- Loose cover for a mug in which water is boiled. It keeps heat in, lets steam out and must not slide off sideways.
- Datum: the top of the mug's rim.
- Mouth: 79.2 mm inside diameter. The rim is a round bead of 3 mm, centred on an 82.2 mm circle, 1.5 mm below the datum.
- Boiling water stands 16 mm below the datum and needs some room to bubble.
- In the middle, a titanium clip of 15 × 12.5 mm lies flat on top and holds a wire lifting ring. The ring folds down to either side and reaches 16 mm from the centre. It is tugged with 5 N.
- At most 20 g.
- Steam, acid drinks, scouring; no coating, and no sharp edge for fingers.
- 50,000 a year.

Titanium grade 2 can stay bare in steam and acid, and the clip welds to it. In 0.4 mm sheet the lid weighs about 16.2 g.

A plug wall keeps it from sliding off: it enters the mouth with 0.6 mm of play on the diameter. It reaches 6.2 mm below the rim, which leaves 10 mm above the water. The wall tapers by 3°, so it finds the mouth easily and leaves the die.

The edge is rolled under into a 2.4 mm bead, which hides the cut edge and rests on the rim's bead. Nothing seals, so steam gets out.

A flat disc this thin would flex with a click. So the centre is raised 6.6 mm above the trough on a cone, and the flat on top is over 50 mm across, enough for the clip and the folded ring. Condensate runs down under the cone to the trough and drips back.

The lid is drawn to a dish, restruck, trimmed and rolled.

The model, in CadQuery:

```python
"""Lid, the way up it sits on the mug. z = 0 is the underside of the trough, 6.2 mm below the top of the mug's rim."""

from math import cos, hypot, radians, sin, tan
import cadquery as cq

WALL = 0.4  # sheet of cup and lid
LID_R = 43
LID_H = 8.5
LID_BEAD_R = 1.2
LID_CURL = 310  # rolled shut against the shoulder
SHOULDER_R = 1.5
PLUG_R = 39.5  # at the top of the taper; 0.6 of play on the diameter in the cup's mouth
PLUG_TAPER = 3
TROUGH_R = 1.2
CONE_FOOT_R = 37
CROWN_R = 27.5
CROWN_H = 7
CROWN_BLEND = 2


def lid_line():
    """Crown, cone, trough, plug wall and shoulder, in the middle of the sheet."""
    half = WALL / 2
    crown, top = CROWN_H - half, LID_H - half
    foot_r = PLUG_R - half - (top - half) * tan(radians(PLUG_TAPER))
    points = [(0, crown), (CROWN_R, crown), (CONE_FOOT_R, half), (foot_r, half), (PLUG_R - half, top), (LID_R - LID_BEAD_R, top)]
    radii = [CROWN_BLEND, CROWN_BLEND, TROUGH_R - half, SHOULDER_R - half]
    return points, radii


def bends(points, radii, offset):
    """Start, middle and end of each bend, on the face of the sheet at offset from its middle."""
    arcs = []
    for (x0, y0), (x1, y1), (x2, y2), r in zip(points, points[1:], points[2:], radii):
        a, b = hypot(x1 - x0, y1 - y0), hypot(x2 - x1, y2 - y1)
        ux, uy = (x1 - x0) / a, (y1 - y0) / a
        vx, vy = (x2 - x1) / b, (y2 - y1) / b
        turn = ux * vy - uy * vx
        side = 1 if turn > 0 else -1
        setback = r * abs(turn) / (1 + ux * vx + uy * vy)
        # centre of the bend
        cx = x1 - setback * ux - side * r * uy
        cy = y1 - setback * uy + side * r * ux
        reach = r - side * offset
        d = hypot(x1 - cx, y1 - cy)
        arcs.append((
            (cx + side * reach * uy, cy - side * reach * ux),
            (cx + reach * (x1 - cx) / d, cy + reach * (y1 - cy) / d),
            (cx + side * reach * vy, cy - side * reach * vx),
        ))
    return arcs


points, radii = lid_line()
bead_r = LID_BEAD_R
curl = LID_CURL
bead_x, bead_z = LID_R - bead_r, LID_H - bead_r


def on_bead(r, turned):
    """Point of the bead at radius r, turned degrees along the curl."""
    a = radians(90 - turned)
    return (bead_x + r * cos(a), bead_z + r * sin(a))


# upper face of the sheet, out to the bead
profile = cq.Workplane("XZ").moveTo(0, CROWN_H)
for start, middle, end in bends(points, radii, WALL / 2):
    profile = profile.lineTo(*start).threePointArc(middle, end)

# round the bead and back inside it
profile = (
    profile.lineTo(bead_x, LID_H)
    .threePointArc(on_bead(bead_r, curl / 2), on_bead(bead_r, curl))
    .lineTo(*on_bead(bead_r - WALL, curl))
    .threePointArc(on_bead(bead_r - WALL, curl / 2), on_bead(bead_r - WALL, 0))
)

# lower face of the sheet, back to the axis
for start, middle, end in reversed(bends(points, radii, -WALL / 2)):
    profile = profile.lineTo(*end).threePointArc(middle, start)

result = profile.lineTo(0, CROWN_H - WALL).close().revolve(360, (0, 0, 0), (0, 1, 0))
```
